The main shaft of a switchgear mechanism runs right across a sheet steel box. At each side wall a ball bearing carries it, and this part holds that bearing in the wall.

- Wall: 3 mm sheet with a 52 mm hole. Both walls' holes are bored in line after welding.
- Bearing: 30 x 47 x 9 mm, with C3 clearance. Its outer face lies 6 mm outside the wall's outer face.
- A circlip on the shaft holds each bearing's inner ring from outside, at one end through a shim. The two bearings thus locate the shaft endways, and each can only be pushed into the box.
- Radial load: up to 1.4 kN, as a damper stops the shaft at each opening.
- The shaft swings 30 degrees, 10,000 times, indoors.
- The bearing must keep its running clearance once everything is pressed together.

Two go into each breaker, 2,400 a year.

A 3 mm wall is too thin to seat a 9 mm wide bearing, so a turned ring carries it. The ring is free-cutting steel, zinc-plated.

Its spigot fills the 52 mm hole and runs on 3 mm past the sheet. A 56 mm flange, 6 mm thick, lies against the wall's outside. The bearing's seat is 9 mm deep from the flange's face, so it starts in the flange and ends level with the wall's inner face. Behind it a 3 mm floor with a 43 mm bore leaves a 2 mm ledge for the outer ring.

The shaft can only push a bearing inward. That thrust goes through the ledge and the flange into the wall, so the press fit needn't hold it. The spigot is therefore ground to only 0.02 mm of interference: the wall round the seat is just 2.5 mm thick, and a harder press would squeeze the bearing. The seat itself is 0.01 mm under the bearing's 47 mm, which is why the bearing has C3 clearance. The damper's load is mild on the sheet: 1,400 / (52 x 3) = 9 MPa.

The model, in build123d:

```python
"""Bearing housing."""

from build123d import *

ZERO = Vector(0, 0)
LIGHT_PRESS = 0.02  # of a thin bearing housing in its plate; more would close the seat inside it
PLATE_T = 6
HOUSING_D, HOUSING_FLANGE, HOUSING_SPIGOT, BEARING_D, BEARING_W = 56, 6, 52, 47, 9
BEARING_SEAT = BEARING_D - 0.01


def outline(points):
    """A polygon; a third number rounds that corner."""
    spots = [p if isinstance(p, Vector) else Vector(p[0], p[1]) for p in points]
    turning = sum(a.cross(b).Z for a, b in zip(spots, spots[1:] + spots[:1]))
    with BuildSketch() as sketch:
        Polygon(*(spots if turning > 0 else spots[::-1]), align=None)
        for point, spot in zip(points, spots):
            if not isinstance(point, Vector) and len(point) == 3:
                fillet(sketch.vertices().sort_by_distance(spot)[0], point[2])
    return sketch.sketch


def turned(start, *steps, bore=0, edge=0.3, lead_in=0):
    """The half section of a turned piece along z: from start, each step is (diameter, up to z). edge and lead_in chamfer its ends, outside and in the bore."""
    points, z = [], start
    for diameter, end in steps:
        points += [(diameter / 2, z), (diameter / 2, end)]
        z = end
    if edge:
        first, last = points[0][0], points[-1][0]
        points = [(first - edge, start), (first, start + edge), *points[1:-1], (last, z - edge), (last - edge, z)]
    if lead_in:
        points = [(bore / 2 + lead_in, start), *points, (bore / 2 + lead_in, z)]
    return Plane.XZ * outline([(bore / 2, start + lead_in), *points, (bore / 2, z - lead_in)])


def rounds(diameter, places):
    with BuildSketch() as sketch:
        with Locations(*places):
            Circle(diameter / 2)
    return sketch.sketch


def level(z):
    return Plane.XY.offset(z)


CUT = Mode.SUBTRACT
flange = HOUSING_FLANGE
seat = BEARING_SEAT
width = BEARING_W
bore = 43

with BuildPart() as housing:
    revolve(turned(-PLATE_T, (HOUSING_SPIGOT + LIGHT_PRESS, 0), (HOUSING_D, flange), bore=bore, edge=0.8), Axis.Z)
    extrude(level(flange) * rounds(seat, [ZERO]), -width, mode=CUT)

result = housing.part
```
